We need the side walls of the robot's nose, a welded box that carries the water monitor and the winch. The nose narrows forward by 19.5° on each side.

Distances run aft from the nose's front edge, parallel to the robot's centre line; heights are from the ground.
- Front band: at 0, from 495 to 588 mm high.
- Shelf: underside at 495 mm, from the front band back to the chin wall.
- Chin wall: at 67 mm, from 225 to 495 mm high. The winch pulls on it with 12 kN, 372 mm above the ground.
- Floor: underside at 225 mm.
- Hull front wall: upright face at 419.7 mm, square to the centre line.
- Deck skirt: begins at 588.5 mm.

All are 6.35 mm steel, and all but the deck are joined to this piece for good. Two deck brackets weld to its inner face. The jet's recoil pushes aft with 3.6 kN, 915 mm above the ground. Expect mud, spray and knocks. 80 a year.

The side only has to close the box and carry its loads back to the hull wall, so it is one flat plate without bends or holes. Flat, it serves left and right alike.

Lengths along the slanted plate are the given ones divided by cos 19.5°. The chin step lies at 67 / 0.943 = 71.1 mm. The rear edge is cut square, so its inner corner touches the hull wall: (419.7 - 2.1) / 0.943 = 442.9 mm. The top edge at 588 leaves 0.5 mm under the deck's skirt.

Strength is no issue. The jet's 3.6 kN acts 509 mm above the plates' middle and bends two plates 363 mm high with about 6.6 MPa; the winch, which pulls 34.5 mm below that middle, adds about 4.1 MPa. I still use 6.35 mm S235: it matches the neighbours at every corner weld, nests on the same sheet and stands knocks. The outline is laser cut.

The part in build123d (millimetres):

```python
"""Nose side. Flat; x runs aft along the slanted plate from its front edge, y is the height above the ground.

HULL_FRONT, NOSE_FRONT and CHIN_X count aft from the robot's middle, parallel to its centre line.
"""

import math
from build123d import *

PLATE = 6.35
WAIST_Z = 588
HULL_FRONT = -686
NOSE_FRONT = -1112
NOSE_TAPER = 19.5
NOSE_Z = 225
CHIN_X = -1045
CHIN_Z = 495


def sin(degrees):
    return math.sin(math.radians(degrees))


def cos(degrees):
    return math.cos(math.radians(degrees))


def outline(points, plane=Plane.XY):
    """A sketch of one polygon, facing along the plane's normal."""
    turn = sum(a[0] * b[1] - a[1] * b[0] for a, b in zip(points, [*points[1:], points[0]]))
    with BuildSketch(plane) as sketch:
        Polygon(*(points if turn > 0 else points[::-1]), align=None)
    return sketch.sketch


NOSE_REAR = HULL_FRONT - PLATE * (1 + sin(NOSE_TAPER))

chin, rear = ((x - NOSE_FRONT) / cos(NOSE_TAPER) for x in (CHIN_X, NOSE_REAR))
with BuildPart() as part:
    extrude(outline([(0, WAIST_Z), (0, CHIN_Z), (chin, CHIN_Z), (chin, NOSE_Z), (rear, NOSE_Z), (rear, WAIST_Z)]), amount=PLATE / 2, both=True)

result = part.part
```
